The moulded ASA corner covers of a robot's nose and tail wrap round the hull's corners and are open at the back. This part closes the strip that shows beside the hull, to keep mud and fingers out.

Measured from the robot's middle and the ground, the hull's side lies at 205 mm. The cover's rear rim is flat; it runs from there out to 241 mm and from 161.5 mm up to 402 mm at the hull, falling to 401.4 mm at 215 mm and 398.2 mm at its outer edge, with outer corners rounded to 3.5 mm. A tyre turns from 252 mm outward. There is no load but splashes and a passing hand, in full sun. Four go on each robot, 480 a year.

Closing the cover in its mould would trap the core, so a separate flat plate is the simple way. It is routed from 2 mm ASA sheet: the cover's own plastic, which stands sunlight, takes the same cement and moves equally with heat. A laser would melt its edge and give off hydrogen cyanide.

Its outer edge repeats the cover's rim, 3.5 mm corners included, so the joint ends flush at the side and the foot. The sloping top stays 0.2 to 1 mm below the rim, which still leaves about 1.5 mm or more of the cover's 2.5 mm wall to cement. The plate stays within 241 mm, 11 mm clear of the tyre.

The inner edge stops at 205.5 mm. That half millimetre lets the cover slide on past the hull without scraping its paint, and is too narrow for a finger. With no load to bear, the plate needs no ribs or screws. One shape, turned over, fits left and right.

CAD program (build123d, mm):

```python
"""Corner plate. Cemented to a cover's rim, it closes the back beside the hull; x across the hull, y up."""

from build123d import *

HULL_Y = 205
PANEL_X = 60
COVER_T = 2.5
SEAM_Y = 163
CREASE_Y = 190
COVER_END_R = 3.5
COVER_X = PANEL_X + COVER_T + 0.3
COVER_ROWS = [(SEAM_Y, COVER_X, 363, 25.5, 402.3), (CREASE_Y, COVER_X, 363, 25.5, 402.3), (215, 55, 365, 17, 401), (241, 38, 369, 6, 398)]  # y, front, knee height, brow, top
COVER_FOOT = 161.5
CORNER_T, CORNER_GAP = 2, 0.5  # the plate that closes a cover's back, and its gap to the side plate


def rounded(points):
    """A closed outline; a third number rounds that corner."""
    with BuildSketch(mode=Mode.PRIVATE) as outline:
        with BuildLine():
            Polyline(*[p[:2] for p in points], close=True)
        make_face()
        for p in points:
            if len(p) > 2:
                fillet(outline.vertices().sort_by_distance((p[0], p[1], 0))[0], p[2])
    face = outline.sketch.face()
    return Sketch([face if face.normal_at().Z > 0 else -face])


(y0, *_, top0), (y1, *_, top1), inner = *COVER_ROWS[-2:], HULL_Y + CORNER_GAP
with BuildPart() as plate:
    extrude(rounded([(inner, COVER_FOOT), (y1, COVER_FOOT, COVER_END_R), (y1, top1, COVER_END_R), (y0, top0), (inner, top0)]), amount=CORNER_T / 2, both=True)

result = plate.part
```
